Top of a humanoid robot's torso frame. Datum: the neck's turning axis; x sideways, y fore and aft.

- Below: two upright side plates, x = 140 to 148 mm on each side, y = ±54, with M4 threads at x = ±144, y = ±20 and ±42.
- Above: two lifting loops, 16 mm wide, standing on x = 140 to 156 on each side, with M6 threads at x = ±148, y = ±66.
- The whole robot, 62 kg, hangs from these loops.
- Neck servo: four M2.5 screws from below at x = ±11, y = -32 and 8. Neck stand: four M4 from below at x = ±20.5, y = ±7.
- Threads wanted: M3 at (±90, ±30) for the collar, M4 at (±80, ±67) for shell brackets, M2 at (±18.5, 50) for a circuit board.
- Leads to the head pass up beside the neck, about 40 mm from the axis.
- 20 a year, used indoors.

Hanging decides the section. Each loop screw pulls with 62 × 9.81 / 4 = 152 N, 24 mm beyond the nearest side plate screw. The edge strip there is 21 mm wide and 6 mm thick, and about 12 mm of it is left beside the countersink. 3.7 N m gives some 50 MPa, so 6 mm of 7075 leaves room for jerks on the hoist.

The plate is 312 × 148 mm, milled from flat stock, with its threads tapped in a jig. The side plate screws are countersunk because the loops stand on top of them.

Four openings take out weight. What remains follows the loads: a 60 mm strip under the neck, a 16 mm bar on each side for the collar's screws, and a rim for loops and shell brackets. The inner openings start 30 mm from the axis, so the head's leads come up through one of them. Their 10 mm corners suit an ordinary cutter.

The model, in build123d:

```python
"""Deck. z is the height above the floor that the robot stands on; the plate's underside lies at 1325."""

from build123d import *

PITCH = {2: 0.4, 2.5: 0.45, 3: 0.5, 4: 0.7, 5: 0.8, 6: 1.0, 8: 1.25}
CORE = {2: 1.6, 2.5: 2.05, 3: 2.5, 4: 3.3, 5: 4.2, 6: 5.0, 8: 6.8}
CLEAR = {2: 2.4, 2.5: 2.9, 3: 3.4, 4: 4.5, 5: 5.5, 6: 6.6, 8: 9}
DOWN = (Align.CENTER, Align.CENTER, Align.MAX)
CUT = Mode.SUBTRACT
Z = Vector(0, 0, 1)


def bore(places, d, depth, lead=0.0):
    """Holes that go in against the z of their places, with a lead-in."""
    with Locations(places):
        Cylinder(d / 2, depth, align=DOWN, mode=CUT)
        if lead:
            Cone(d / 2, d / 2 + lead, lead, align=DOWN, mode=CUT)


def tapped(places, m, depth, blind=True):
    bore(places, m, depth)
    if blind:
        bore(places, CORE[m], depth + 2 * PITCH[m])


def countersunk(places, m, depth):
    bore(places, CLEAR[m], depth, (2.24 * m - CLEAR[m]) / 2)  # ISO 10642


def shape(*corners):
    """A flat outline through corners (u, v) or (u, v, radius)."""
    with BuildSketch() as flat:
        area = sum(a[0] * b[1] - a[1] * b[0] for a, b in zip(corners, corners[1:] + corners[:1]))
        Polygon(*[c[:2] for c in (corners if area > 0 else corners[::-1])], align=None)
        for u, v, *radius in corners:
            if radius:
                fillet(flat.vertices().sort_by_distance((u, v, 0))[0], radius[0])
    return flat.sketch


def oblong(us, vs, radius):
    return shape((us[0], vs[0], radius), (us[1], vs[0], radius), (us[1], vs[1], radius), (us[0], vs[1], radius))


def along_z(flat, zs, mode=Mode.ADD):
    extrude(Plane.XY.offset(zs[0]) * flat, zs[1] - zs[0], dir=Z, mode=mode)


BOARD_SCREWS = [(18.5, 0), (-18.5, 0)]
FRAME_X = (140, 148)
HALF_TURN = Rot(0, 0, 180)
DECK = (1325, 1331)
FRAME_MID = sum(FRAME_X) / 2
FRAME_SCREWS = (-42, -20, 20, 42)
LOOP_X = (140, 156)
LOOP_SCREWS = (-66, 66)
UPPER_BRACKET_SCREWS = [(x, -67) for x in (-80, 80)]
COLLAR_SCREWS = [(90, y) for y in (-30, 30)]
NECK_SERVO_HOLES = [(x, y) for x in (-11, 11) for y in (-32, 8)]
NECK_STAND_SCREWS = [(x, y) for x in (-20.5, 20.5) for y in (-7, 7)]
NECK_BOARD_AT = Pos(0, 50, DECK[1]) * HALF_TURN

with BuildPart() as plate:
    along_z(oblong((-LOOP_X[1], LOOP_X[1]), (-74, 74), 8), DECK)
    for side in (-1, 1):
        along_z(oblong(sorted((side * 30, side * 82)), (-57, 57), 10) + oblong(sorted((side * 98, side * 135)), (-57, 57), 10), DECK, CUT)
        countersunk([Pos(side * FRAME_MID, y, DECK[1]) for y in FRAME_SCREWS], 4, 6)
        bore([Pos(side * sum(LOOP_X) / 2, y, DECK[1]) for y in LOOP_SCREWS], CLEAR[6], 6)
        tapped([Pos(side * x, y, DECK[1]) for x, y in COLLAR_SCREWS], 3, 6, blind=False)
        tapped([Pos(x, side * y, DECK[1]) for x, y in UPPER_BRACKET_SCREWS], 4, 6, blind=False)
    bore([Pos(*at, DECK[1]) for at in NECK_SERVO_HOLES], CLEAR[2.5], 6)
    bore([Pos(*at, DECK[1]) for at in NECK_STAND_SCREWS], CLEAR[4], 6)
    tapped([NECK_BOARD_AT * Pos(*at) for at in BOARD_SCREWS], 2, 6, blind=False)

result = plate.part
```
